Inside a right-angle plug, this part takes 50 A from a socket on the pin's axis down to the cable. Use the socket's axis, where its 8.6 mm shoulder meets this part, as datum.

The socket's knurled spigot, 5.06 mm across, passes through and is headed over behind, at 3.5 mm from the shoulder. The cable's axis runs straight down in the plane of that shoulder. The cable is 10 mm2 fine-stranded copper, crimped on site with a DIN 46235 die, code 6: barrel 6 mm outside, 4.5 mm bore, 10 mm deep. The barrel must end 51.3 mm below the datum; nylon surrounds everything down to 27.6 mm, and from there a nylon neck, 10.5 mm in bore, stands clear round the barrel down to 37.3 mm. Room in the nylon is 11 mm wide and reaches 4.5 mm behind the shoulder's plane. In front of that plane a latch's channel comes within 1.5 mm, down to 23.5 mm below the datum. The installer must see that the strands are home. Silver plated, 200,000 a year.

A flat pad that turns into a round barrel would waste much bar if it were milled, so the lug is hot forged in copper. The heat also leaves the barrel soft for the crimp.

The barrel's axis lies in the plane of the pad's flat face. The dies part there, and with 5 degrees of draft the pad leaves the back half. The front half would hold a shank with a level top, since 2.5 mm of that face would lie along the draw with no draft. So the top face of the 8 mm shank, 25.1 mm below the datum at the pad, slopes down 5 degrees toward the front, 0.31 mm over 3.5 mm, where it runs out in the shank's rounded edge. The pad is 10 mm wide and 3.5 mm thick, ample for 50 A.

Only the working surfaces are machined. The barrel is turned to 6 mm and drilled to 4.5 mm, which leaves 12.4 mm2 and 4.0 A/mm2, or about 4.5 beside the sight hole. The socket's hole is reamed to 5.0 mm, 0.06 mm under the spigot, and countersunk to 5.6 mm to start the press fit.

A 1.5 mm hole at the end of the crimp bore shows the strands. It also lets the plating bath flow through.

CAD program (CadQuery, mm):

```python
"""Lug. Forged pad and turned crimp barrel. Origin: the socket's hole, in the pad's flat face"""

from math import radians, tan
import cadquery as cq

HEAD_DROP = 25.5
SPIGOT_HOLE = 5
SPIGOT_MOUTH = 5.6
LUG_W, LUG_T, LUG_SHOULDER, LUG_END, SHANK_D = 10, 3.5, -27.1, -51.3, 8
FORGE_DRAFT = 5
BARREL_D, CRIMP_D, CRIMP_DEPTH, CRIMP_MOUTH, SIGHT_D = 6, 4.5, 10, 5.1, 1.5  # DIN 46235, 10 mm2, die 6; 14 stand free of the neck
SIGHT_Z = LUG_END + CRIMP_DEPTH - SIGHT_D / 2


def point_of(d):
    """Length of the point of a 118 degree drill."""
    return d / 2 / tan(radians(59))


r, top = SHANK_D / 2, 0.5 - HEAD_DROP

pad = (
    cq.Workplane("ZX")
    .center((top + LUG_W / 2 - 1.8) / 2, 0)
    .slot2D(LUG_W / 2 - top + 1.8, LUG_W)
    .extrude(LUG_T, taper=FORGE_DRAFT)
    .faces(">Y").edges().fillet(1)
)

# Room over the shank's top, which slopes down toward the front to leave the front die; the slope starts 1 inside the pad
drop = SHANK_D * tan(radians(FORGE_DRAFT))
top_draft = (
    cq.Workplane("YZ")
    .center(1, top)
    .moveTo(SHANK_D, drop)
    .lineTo(-SHANK_D, drop)
    .lineTo(-SHANK_D, -drop)
    .close()
    .extrude(SHANK_D, both=True)
)

shank = (
    cq.Workplane("XZ")
    .moveTo(0, top)
    .lineTo(r - 1.5, top)
    .tangentArcPoint((r, top - 1.5), relative=False)
    .lineTo(r, LUG_SHOULDER)
    .lineTo(BARREL_D / 2, LUG_SHOULDER)
    .lineTo(BARREL_D / 2, LUG_END)
    .lineTo(CRIMP_MOUTH / 2, LUG_END)
    .lineTo(CRIMP_D / 2, LUG_END + (CRIMP_MOUTH - CRIMP_D) / 2)
    .lineTo(CRIMP_D / 2, LUG_END + CRIMP_DEPTH)
    .lineTo(0, LUG_END + CRIMP_DEPTH + point_of(CRIMP_D))
    .close()
    .revolve(360, (0, 0, 0), (0, 1, 0))
    .cut(top_draft)
)

lug = (
    pad.union(shank)
    .copyWorkplane(cq.Workplane("XZ"))
    .pushPoints([(0, 0)])
    .cskHole(SPIGOT_HOLE, SPIGOT_MOUTH, 90)
    .copyWorkplane(cq.Workplane("XZ", origin=(0, -BARREL_D / 2, 0)))
    .pushPoints([(0, SIGHT_Z)])  # shows the strands, and lets the plating bath through
    .hole(SIGHT_D, BARREL_D / 2)
)

result = lug
```
